Once a reducer's play is set, its threaded adjusting sleeve must not move again until someone wants it to. Design the part that locks it.

The sleeve has an M62 x 1.5 outside thread and stands 12.5 to 18 mm out of the housing, depending on the setting. The housing ends there in a flat turned boss 82 mm across, square to the thread. The worm pushes the sleeve in and out with up to 3.5 kN, reversing at every start and stop. Fitters have a wrench with a 6 mm pin, and hex keys.

An upright mounting plate may stand 49 mm from the axis. The place is dusty and sometimes wet with coolant. We need 600 a year.

The lock has to take the play out of the sleeve's thread and then stay put under a reversing load. One ring does both. It is jammed on the boss like a locknut, then drawn shut on the thread by its own screw.

At 80 N m and a friction of 0.12 the jam gives about 9 kN, well over the 3.5 kN thrust, so the thread flanks never part.

The ring is C45, with seat face and thread turned in one chucking to keep them square. It is 12 mm wide, which fits the shortest projection of 12.5, and 83 mm across, which covers the boss and stays clear of the plate.

A 0.8 mm slit lets it close. An M5 screw crosses the slit 36 mm from the axis, with its head in a pocket. Two 6 mm holes in the rim take the pin wrench.

CAD program (CadQuery, mm):

```python
"""Clamp collar."""

import cadquery as cq

PITCH = {4: 0.7, 5: 0.8, 6: 1, 8: 1.25}  # ISO coarse threads
CLEARANCE = {5: 5.5, 6: 6.6, 8: 9}
COUNTERBORE = {5: 9, 6: 11}
EDGE = 0.5
ADJUSTER_D = 62
COLLAR_D, COLLAR_W, SLIT = 83, 12, 0.8
HOOK_D, HOOK_DEPTH, HOOK_ANGLES = 6, 5, (270, 330)  # holes for a pin wrench DIN 1810 B
CLAMP_Y, CLAMP_HEAD_X, CLAMP_THREAD = 36, -11, 10.3  # depth of thread
CLAMP_SEAT = cq.Workplane("YZ", origin=(CLAMP_HEAD_X, CLAMP_Y, COLLAR_W / 2))
CLAMP_SPLIT = cq.Workplane("YZ", origin=(0, CLAMP_Y, COLLAR_W / 2))

collar = (
    cq.Workplane("XY")
    .circle(COLLAR_D / 2)
    .circle(ADJUSTER_D / 2)
    .extrude(COLLAR_W)
    .faces("<Z")
    .edges(cq.selectors.RadiusNthSelector(1))
    .chamfer(EDGE)
    .faces(">Z")
    .edges(cq.selectors.RadiusNthSelector(1))
    .chamfer(1)
    .edges("%CIRCLE")
    .edges(cq.selectors.RadiusNthSelector(0))
    .chamfer(0.2)
)

# clamp screw: counterbore, clearance hole, thread and its core hole
collar = (
    collar.cut(CLAMP_SEAT.circle(COUNTERBORE[5] / 2).extrude(-COLLAR_D / 2))
    .cut(CLAMP_SEAT.circle(CLEARANCE[5] / 2).extrude(-CLAMP_HEAD_X))
    .cut(CLAMP_SPLIT.circle(5 / 2).extrude(CLAMP_THREAD))
    .cut(CLAMP_SPLIT.circle((5 - PITCH[5]) / 2).extrude(CLAMP_THREAD + 2 * PITCH[5]))
)

hook_hole = (
    cq.Workplane("YZ", origin=(COLLAR_D / 2 - HOOK_DEPTH, 0, COLLAR_W / 2))
    .circle(HOOK_D / 2)
    .extrude(HOOK_DEPTH)
)
for angle in HOOK_ANGLES:
    collar = collar.cut(hook_hole.rotate((0, 0, 0), (0, 0, 1), angle))

result = collar.cut(
    cq.Workplane("XY").box(SLIT, COLLAR_D, COLLAR_W, centered=(True, False, False))
)
```
